We need 1,500 fixed ring gears a year for a small planetary stage. Three planets roll inside: module 0.5, 43 teeth, 20 degrees pressure angle, axes 14 mm from the centre. The ring sits in an aluminium housing that is assembled at 20 °C and reaches 80 °C. Take the housing's shoulder as datum. Behind it the seat is 53 mm in diameter (H6) and 11.5 mm deep, with four round grooves of 1.72 mm radius centred on a 52.5 mm circle, 90 degrees apart, their mouths rounded to R1.48. The planets' teeth lie from 0 to 7 mm behind the shoulder and are put in from the rear. At peak the ring must hold 26.8 Nm, with a contact stress of about 550 MPa on its teeth. It runs in grease for life.

A contact stress of 550 MPa doesn't call for hard teeth. I use 42CrMo4 tube, already tempered to about 30 HRC, and cut it as sold. A thin ring would go out of round if it were quenched.

Planets at 14 mm with 43 teeth mean 99 in the ring. It is turned, its rim and keys are milled in one set-up, and the teeth are broached. The rim is 53.09 mm outside and 1.15 mm thick behind the tooth roots. Its 0.09 mm of interference loses 0.038 mm when the housing warms, so torque goes through four round keys, 255 N each, with R1.5 at their roots.

The press squeezes the ring, so the teeth are broached 0.04 mm large on diameter. A length of 8.5 mm covers the planets and leaves room for a 0.6 mm lead-in at the rear. The front edge is chamfered to start the press.

CAD program (build123d, mm):

```python
"""Ring gear. Its origin lies in the rear face; the front face, at z = 8.5, meets the housing's shoulder."""

import math
from build123d import *

BREAK = 0.3  # edge breaks and lead-ins
PRESS = 0.09  # interference of the ring gear, js7 in H6: it stays tight in the warm housing, and its keys carry the torque
MODULE = 0.5
PRESSURE_ANGLE = 20
RING_TEETH = 99
TOOTH_PLAY = 0.03
RING_D, RING_W = 53, 8.5
RING_SHIFT = 0.04  # in modules: the teeth are broached 0.02 mm outward, and the press closes them
RING_TIP_D, RING_ROOT_D = MODULE * (RING_TEETH - 2 + 2 * RING_SHIFT), MODULE * (RING_TEETH + 2.5 + 2 * RING_SHIFT)
KEYS, KEY_PCD, KEY_START = 4, 52.5, 30  # on the ring's rim; they run in the housing's grooves, and clock it before the press begins
KEY_R, KEY_ROOT_R = 1.7, 1.5
RING_LEAD_IN = 0.6
FOOT = (Align.CENTER, Align.CENTER, Align.MIN)


def polar(r, angle):
    return r * math.cos(math.radians(angle)), r * math.sin(math.radians(angle))


def corners_at(sketch, d):
    """The corners of a sketch that lie on a circle about the axis."""
    return [v for v in sketch.vertices() if abs(math.hypot(v.X, v.Y) - d / 2) < 1e-3 and abs(v.Y) > 1e-3]


def flank(teeth, from_d, to_d, shift=0.0, play=TOOTH_PLAY):
    """(radius, degrees from the tooth's middle) along an involute flank."""
    alpha = math.radians(PRESSURE_ANGLE)
    base = MODULE * teeth / 2 * math.cos(alpha)
    half = (math.pi / 2 + 2 * shift * math.tan(alpha) - play / MODULE) / teeth + math.tan(alpha) - alpha
    radii = [(from_d + (to_d - from_d) * k / 4) / 2 for k in range(5)]
    rolls = [math.acos(min(base / r, 1)) for r in radii]
    return [(r, math.degrees(half - math.tan(a) + a)) for r, a in zip(radii, rolls)]


def toothed(teeth, side):
    """A wheel's outline from one flank, with a tooth on +x."""
    (root, foot), (tip, top), pitch = side[0], side[-1], 360 / teeth
    with BuildLine() as tooth:
        Spline(*[polar(r, -t) for r, t in side])
        ThreePointArc(polar(tip, -top), (tip, 0), polar(tip, top))
        Spline(*[polar(r, t) for r, t in reversed(side)])
        ThreePointArc(polar(root, foot), polar(root, pitch / 2), polar(root, pitch - foot))
    with BuildSketch() as wheel:
        make_face([edge.rotate(Axis.Z, k * pitch) for k in range(teeth) for edge in tooth.edges()])
    return wheel.sketch


RING_FLANK = flank(RING_TEETH, RING_TIP_D, RING_ROOT_D, RING_SHIFT, play=-TOOTH_PLAY)


def keyed_outline(d, play=0.0):
    """The ring gear's rim with its keys or, with play, its seat."""
    with BuildSketch() as outline:
        Circle(d / 2)
        with PolarLocations(KEY_PCD / 2, KEYS, KEY_START):
            Circle(KEY_R + play)
        fillet(corners_at(outline, d), KEY_ROOT_R - play)
    return outline.sketch


mouth = RING_TIP_D / 2 + RING_LEAD_IN
with BuildPart() as ring:
    extrude(keyed_outline(RING_D + PRESS), amount=RING_W)
    chamfer(ring.edges().group_by(Axis.Z)[-1], BREAK)
    Cone(mouth, mouth - 2 * RING_LEAD_IN, 2 * RING_LEAD_IN, align=FOOT, mode=Mode.SUBTRACT)
    extrude(toothed(RING_TEETH, RING_FLANK), amount=RING_W, mode=Mode.SUBTRACT)

result = ring.part
```
